A camera housing that tilts on a tunnel robot is open on one side, and needs a removable lid that keeps out dust and spray to IP54. The housing's flat rim measures 140 x 92 mm with 8 mm corners, is only 3 mm wide along the long sides, and has four M3 threads at ±63 and ±39 mm from its centre; a 1.5 mm foam gasket lies on it and seals best when squeezed by a third. The lid should be light, since it rides on the moving axis.

Four small screws at the corners would crush soft foam there and leave it loose between them. So the lid itself sets the squeeze. A lip 1.2 mm wide runs round its edge and lands on the housing's metal rim. Inside the lip the face is cut back by 1 mm, so the 1.5 mm gasket ends up at 1 mm all round once the lip is down. The screws stand over that gap, 5.8 mm inside the lip, so they are only nipped up: at the full torque of an M3 they would bend the 2 mm lid in at the corners.

On the narrowest part of the rim, 3 mm, that leaves 1.8 mm for the foam. The lip also shields the gasket from spray.

The lid follows the housing's outline and is 3 mm thick at the lip and 2 mm elsewhere, about 70 g in aluminium. The four holes are 3.4 mm.

It is milled from plate: the recess needs a flat floor and a sharp lip, which bent sheet doesn't give, and at 80 a year no tool pays.

The model, in build123d:

```python
"""Pod cover."""

from build123d import *

PANEL = 2
COVER_SEATED = 1
CLEAR = {3: 3.4, 4: 4.5, 5: 5.5, 6: 6.6, 8: 9, 10: 11}  # clearance holes, ISO 273
POD_L = 140
POD_H = 92
POD_R = 8
POD_SCREWS = [(x * 63, y * 39) for x in (-1, 1) for y in (-1, 1)]
COVER, COVER_LIP = COVER_SEATED + PANEL, 1.2  # each cover's lip lands on metal, and so sets its gasket's squeeze


def holes(places, d):
    """Round holes in a sketch, for subtracting."""
    with BuildSketch() as pattern:
        with Locations(*places):
            Circle(d / 2)
    return pattern.sketch


def pod_outline(inset=0):
    with BuildSketch() as outline:
        RectangleRounded(POD_L - 2 * inset, POD_H - 2 * inset, POD_R - inset)
    return outline.sketch


outline = pod_outline
screws = POD_SCREWS

with BuildPart() as cover:
    extrude(outline() - holes(screws, CLEAR[3]), amount=COVER)
    extrude(outline(COVER_LIP), amount=COVER_SEATED, mode=Mode.SUBTRACT)

result = cover.part
```
